- Shares out battery current to a drone's four lift motors and its engine starter. One bar is plus, one minus.
- Datum: the bar's middle; y along it.
- It stands on two insulating posts at y ±78, 20 mm across, with M6 screws from above.
- One battery lug, M8. Five branches, held by M6 screws; on the plus bar each branch sits on a fuse 20 mm square.
- The two right motors lie on one side of the battery lug, the two left ones and the starter on the other.
- Current: 250 A for minutes, 590 A for seconds, shared equally by the motors. The starter, on a 50 A fuse, can come on top.
- The second bar runs alongside, 38 mm from middle to middle. There is no room for loose nuts to be held from below.
- 80 a year.

With the battery lug between the two motor pairs, no section carries more than half the motors' current: 125 A steady and 295 A for seconds. On one side the starter adds to this; taken at its fuse's 50 A, it makes 175 and 345 A. The bar is copper, 25 x 4 mm. At the battery's hole, the largest, (25 - 10.5) x 4 = 58 mm² remains, so the density is at most 3.0 A/mm² steady and 5.9 at the peak, and the bar stays cool.

The six studs are 22 mm apart, which leaves 2 mm between the 20 mm fuses. The battery's stud is the fourth, at y 11. With posts at ±78 the length comes to 176 mm. Between the two bars 13 mm of air remains.

The nuts can't be held from below, so self-clinching ones are pressed in: 8.75 mm holes for M6 and one of 10.5 for M8. These are drilled to size, since the nuts need a close fit; the rest is laser-cut. The M6 nut's shank may measure 8.72 mm, and would not enter a hole of 8.7, so the M6 holes are drilled to between 8.75 and 8.83. Tumbling removes burrs that would lift a lug.

The part in CadQuery (millimetres):

```python
"""Bus bar."""

import cadquery as cq

SIDES = (-1, 1)  # left, right
BUS_L = 176
BUS_W = 25
BUS_T = 4
BUS_POST_Y = 78
BUS_PITCH = 22
CLINCH_HOLES = {6: 8.75, 8: 10.5}  # for self-clinching nuts; M6 is drilled to 8.75-8.83

BUS_STUDS = [(k - 2.5) * BUS_PITCH for k in range(6)]  # two left motors, starter, battery, two right motors
MAIN_STUD = 3

result = (
    cq.Workplane("XY")
    .box(BUS_W, BUS_L, BUS_T, centered=(True, True, False))
    .edges("|Z")
    .fillet(3)
    .faces(">Z")
    .workplane(origin=(0, 0, BUS_T))
    .pushPoints([(0, s * BUS_POST_Y) for s in SIDES])
    .hole(6.6)
    .faces(">Z")
    .workplane(origin=(0, 0, BUS_T))
    .pushPoints([(0, y) for k, y in enumerate(BUS_STUDS) if k != MAIN_STUD])
    .hole(CLINCH_HOLES[6])
    .faces(">Z")
    .workplane(origin=(0, 0, BUS_T))
    .pushPoints([(0, BUS_STUDS[MAIN_STUD])])
    .hole(CLINCH_HOLES[8])
)
```
